Keep a thin ball bearing, 40 × 52 × 7 mm, in its pocket in the cheek of a robot's wrist. The bearing lies flush with a milled aluminium face, and positions are forward and up from its axis. The face has M3 threads at (±22, ±22). The inner ring turns and is 44.2 mm across, and a shaft with a 43 mm collar is pushed in through the bearing after this part is on. Close by are a stop screw at (−35, 0), on a raised seat that begins 29 mm from the bearing's axis, and a 4 mm hole at (30.5, 14) that must stay open for a setting pin. A reducer on the other side takes the side loads, so only friction on the shaft tries to move the bearing. The yearly number is 400.

The hole has to let the 43 mm collar through, miss the inner ring and still cover the outer one. At 48.4 mm it does all three, and overlaps the outer ring by 1.8 mm all round.

A plain round washer would be simplest, but to take in the four screws it would need a radius of about 35 mm. It would then run into the stop screw's seat, 29 mm from the axis, and cover the pin hole. So the outline stays at 28 mm from the axis on its four sides and reaches out only at the corners, in ears of 4.5 mm radius round the 3.4 mm holes. That leaves 1 mm to the screw's seat and over 1 mm to the pin hole.

With only friction to resist, 1.21 mm of mild steel is enough. It is laser cut flat and zinc plated against rust beside the aluminium.

The model, in build123d:

```python
"""Wrist bearing retainer."""

import math
from functools import cache
from typing import NamedTuple
from build123d import *

J2_FORWARD, J2_HEIGHT = 130, 450
UPPER_ARM = 565
ELBOW_OFFSET = 65
J4_PARTING = 270  # from J3
FOREARM = 805  # from J3 to the wrist centre
Z = Vector(0, 0, 1)
J1 = Vector(0, 0, 0)
J2 = Vector(J2_FORWARD, 0, J2_HEIGHT)
J3 = J2 + Z * UPPER_ARM
J4 = J3 + Vector(J4_PARTING, 0, ELBOW_OFFSET)
J5 = J3 + Vector(FOREARM, 0, ELBOW_OFFSET)
AT_J1, AT_J2, AT_J3, AT_J4, AT_J5 = (Location(p) for p in (J1, J2, J3, J4, J5))
METRIC = {3: (0.5, 3.4, 5.5, 2.5), 4: (0.7, 4.5, 7, 3), 5: (0.8, 5.5, 8.5, 4), 6: (1, 6.6, 10, 5), 8: (1.25, 9, 13, 6), 10: (1.5, 11, 16, 8), 12: (1.75, 13.5, 18, 10), 16: (2, 17.5, 24, 14)}
BUTTON_HEADS = {3: (5.7, 1.65, 2), 4: (7.6, 2.2, 2.5), 6: (10.5, 3.3, 4), 8: (14, 4.4, 5)}  # ISO 7380: diameter, height, key


def polar(radius, degrees):
    return radius * math.cos(math.radians(degrees)), radius * math.sin(math.radians(degrees))


def corners(u, v):
    return [(u, -v), (u, v), (-u, v), (-u, -v)]


def arcs(circles):
    """Each circle of an outline with the angles between which the outline runs on it."""
    ways = [math.degrees(math.atan2(b[1] - a[1], b[0] - a[0]) - math.acos((a[2] - b[2]) / math.dist(a[:2], b[:2]))) for a, b in zip(circles, circles[1:] + circles[:1])]
    return [(*circle, ways[k - 1], ways[k - 1] + (ways[k] - ways[k - 1]) % 360) for k, circle in enumerate(circles)]


def outline(circles):
    if len(circles) == 1:
        return Wire.make_circle(circles[0][2], Plane((*circles[0][:2], 0)))
    spans = [[Vector(u, v) + Vector(polar(r, angle)) for angle in (a, (a + b) / 2, b)] for u, v, r, a, b in arcs(circles)]
    return Wire([edge for span, after in zip(spans, spans[1:] + spans[:1]) for edge in (Edge.make_three_point_arc(*span), Edge.make_line(span[2], after[0]))])


def section(points):
    """Half the section of a round piece: (radius, z)."""
    return Face(Wire.make_polygon([(r, 0, z) for r, z in points]))


def turned(points, at=(0, 0, 0), way=Z):
    return Solid.revolve(Plane(at, z_dir=way) * section(points), 360, Axis(at, way))


def placed(place, u, v, w=0.0):
    return (place * Location((u, v, w))).position


def turned_by(place, way):
    return placed(place, *way) - place.position


class Holes(NamedTuple):
    """Drilled holes, given by their mouths. A counterbore stands over the mouth."""

    name: str
    mouths: list
    out: Vector
    d: float
    depth: float
    tap: int = 0
    thread: float = 0
    sink: tuple = (0, 0)  # diameter, depth
    reamed: bool = False
    fine: float = 0  # the pitch of a fine thread

    pitch = property(lambda self: self.fine or METRIC[self.tap][0])

    def tools(self):
        steps = [(self.sink[0], self.sink[1] + 0.2, 0)] if self.sink[0] else []
        top = 0 if steps else 0.2
        if self.tap:
            steps.append((self.tap, top, -self.thread))
        if self.depth > self.thread:
            steps.append((self.d, -self.thread if self.tap else top, -self.depth))
        half = [(0, steps[0][1]), *[(d / 2, z) for d, *ends in steps for z in ends], (0, steps[-1][2])]
        return [turned(half, mouth, self.out) for mouth in self.mouths]

    def threads(self):
        return [{"male": False, "d": self.tap, "pitch": self.pitch, "from": p, "to": p - self.out * self.thread} for p in self.mouths]


def tapped(name, mouths, out, size, thread, through=False):
    pitch = METRIC[size][0]
    return Holes(name, [Vector(p) for p in mouths], out, {8: 6.8, 12: 10.2}.get(size, size - pitch), thread if through else thread + 2 * pitch, size, thread)


def machine(features):
    """Cuts the features from the piece that is being built."""
    for feature in features:
        if not isinstance(feature, Holes):
            for tool in feature.tools():
                add(tool, mode=Mode.SUBTRACT)
    holes = [tool for feature in features if isinstance(feature, Holes) for tool in feature.tools()]
    if holes:
        add(holes, mode=Mode.SUBTRACT)


class Bolts(NamedTuple):
    """A set of screws, given by the seats of their heads in the robot's frame; grip: what lies between head and thread."""

    name: str
    size: int
    length: int
    grip: float
    seats: list
    out: Vector
    standard: str = "ISO4762"

    def seen_from(self, place, below=0.0):
        return [placed(place.inverse(), *(p - self.out * below)) for p in self.seats], turned_by(place.inverse(), self.out)

    def spots(self, place):
        return [(p.X, p.Y) for p in self.seen_from(place)[0]]

    def tapped(self, place, through=0.0):
        thread = through or round(self.length - self.grip + 2 * METRIC[self.size][0], 1)
        return tapped(self.name, *self.seen_from(place, self.grip), self.size, thread, bool(through))

    def passing(self, place, sunk=0.0, from_behind=False):
        _, hole, head, _ = METRIC[self.size]
        mouths, out = self.seen_from(place, self.grip if from_behind else 0)
        return Holes(self.name, mouths, -out if from_behind else out, hole, self.grip, sink=(math.ceil(head + 0.4) if sunk else 0, sunk))

    def copies(self):
        return [Plane(p, z_dir=self.out).location * make_screw(self.standard, self.size, self.length) for p in self.seats]

    def names(self):
        return [f"{self.name}-{k + 1}" for k in range(len(self.seats))]


def bolts(name, size, length, grip, place, spots, level, way=1, standard="ISO4762"):
    """Screws at spots of a frame, their heads at that level, looking along (1) or against (-1) its z."""
    return Bolts(name, size, length, grip, [placed(place, u, v, level) for u, v in spots], turned_by(place, Z * way), standard)


@cache
def make_screw(standard, size, length):
    pitch, _, head, key = METRIC[size]
    if standard == "ISO7380":
        head, high, key = BUTTON_HEADS[size]
        crown = [(head / 2, 0.15 * high), (0.45 * head, 0.45 * high), (0.66 * key, high)]
    else:
        high = size
        crown = [(head / 2, 0.9 * high), (0.45 * head, high)]
    with BuildPart() as screw:
        revolve(section([(0, -length), (size / 2 - 0.6 * pitch, -length), (size / 2, 0.6 * pitch - length), (size / 2, 0), (head / 2, 0), *crown, (0, high)]), Axis.Z)
        with BuildSketch(Plane.XY.offset(high)):
            RegularPolygon(key / 2, 6, major_radius=False)
        extrude(amount=-0.55 * high, mode=Mode.SUBTRACT)
    return screw.part


class Plate(NamedTuple):
    """A flat piece: its outline, cut-outs (outlines too) and tapped holes (size, spots)."""

    thickness: float
    circles: list
    cutouts: list
    taps: list = []

    def holes(self):
        return [tapped("thread", [(u, v, self.thickness) for u, v in spots], Z, size, self.thickness, through=True) for size, spots in self.taps]


def passages(screws, place, slide=(0, 0)):
    """Clearance holes for screws, or slots if the plate slides by so much each way."""
    r, (du, dv) = METRIC[screws.size][1] / 2, slide
    return [[(u - du, v - dv, r), (u + du, v + dv, r)] if du or dv else [(u, v, r)] for u, v in screws.spots(place)]


class Support(NamedTuple):
    """The hollow journal and ball bearing opposite a reducer. z = 0 is the hub's side face, and z runs outward.

    The reducer alone places the link, and the inner ring finds its own place along its light fit.
    """

    name: str
    bore: int
    d: int
    width: int
    level: float  # the bearing's outer face
    way: int  # the bore of the journal
    bush: int  # the bore of the acetal bush in it, which keeps the harness off the steel
    pilot: int
    screws: tuple  # circle, count, thread, length, grip
    grams: int
    collar: tuple = (0, 0)  # diameter, thickness
    retainer: tuple = ()  # half the square of its screws, thread, thickness

    shoulder = property(lambda self: self.d - 0.3 * (self.d - self.bore))
    top = property(lambda self: self.level + self.collar[1])


WRIST_SUPPORT = Support("deep groove ball bearing 6808-2RS, 40 x 52 x 7", 40, 52, 7, 10, 20, 17, 23, (31, 4, 3, 16, 8.5), 33, (43, 2), (22, 3, 1.21))


def retainer_bolts(name, support, at):
    half, size, thickness = support.retainer
    return bolts(name, size, 2 * size + 2 * (size - 3), thickness, at, corners(half, half), support.level + thickness)


def retainer_plate(support):
    half, size, thickness = support.retainer
    return Plate(thickness, [circle for u, v in corners(half, half) for circle in ((u, v, size + 1.5), (0, 0, support.d / 2 + 2))], [[(0, 0, support.shoulder / 2)], *passages(retainer_bolts("", support, AT_J1), AT_J1)])


plate = retainer_plate(WRIST_SUPPORT)

with BuildPart() as piece:
    with BuildSketch():
        add(Face(outline(plate.circles)))
        for cutout in plate.cutouts:
            add(Face(outline(cutout)), mode=Mode.SUBTRACT)
    extrude(amount=plate.thickness)
    machine(plate.holes())

result = piece.part
```
